- In a robot's hand, the fixed half of the claw is bolted to the outside of the forearm. This part fills the gap between them.
- Datum: the claw servo's axis and mid-plane.
- Forearm plate: outer face 17.5 mm from the mid-plane. Claw rail: inner face at 20 mm, in line with the moving jaw.
- Two M2 screws pass through all three into the servo case, 13 mm behind the axis, 27.5 mm and 8 mm above it.
- Midway between them the rail has an M2 thread for a cable clip, and the tip of that screw may come through.
- The servo's 18 mm horn turns on the axis in the same gap.
- It must not crush or creep when the robot falls on its hand. Four a year.

The gap is 20 - 17.5 = 2.5 mm, and that is the thickness. Two loose spacer rings at each place would fill it, but they are fiddly to hold on long M2 screws and give the rail only two small seats. One strip over both screws goes on in a single move and backs the rail along its length.

It has to keep the screws tight through falls, so I use aluminium rather than a plastic that would creep under the heads. It is cut by laser from 2.5 mm 5052 sheet.

The strip is 7 mm wide with round ends, 26.5 mm long over all. That leaves 2.3 mm of metal beside each 2.4 mm hole, and its lower end stays nearly 3 mm clear of the turning horn. A third hole midway lets the tip of the clip's screw pass.

CAD program (CadQuery, mm):

```python
"""Rail spacer. x runs to the rear, y up; the origin is on the elbow's axis, 47 mm above the claw's, and midway through the strip's thickness."""

import cadquery as cq

SERVO_HALF = 16
SERVO_TAIL = 30.5
MID_HOLE = (13, -8)
TAIL_HOLE = (13, -27.5)
HORN_FACE = 20
THIN = 1.5
M2_CLEAR = 2.4
FOREARM = SERVO_HALF + 0.5 + SERVO_TAIL
PALM_HOLES = [(x, -FOREARM - y) for x, y in (TAIL_HOLE, MID_HOLE)]  # they fix the rear frame of the hand
RAIL_SPACER = HORN_FACE - SERVO_HALF - THIN
PALM_CLIP = (TAIL_HOLE[0], (PALM_HOLES[0][1] + PALM_HOLES[1][1]) / 2)
WIDTH = 7

spacer = (
    cq.Workplane("XY")
    .pushPoints([PALM_CLIP])
    .slot2D(PALM_HOLES[0][1] - PALM_HOLES[1][1] + WIDTH, WIDTH, 90)
    .pushPoints([*PALM_HOLES, PALM_CLIP])
    .circle(M2_CLEAR / 2)
    .extrude(RAIL_SPACER / 2, both=True)
)

result = spacer
```
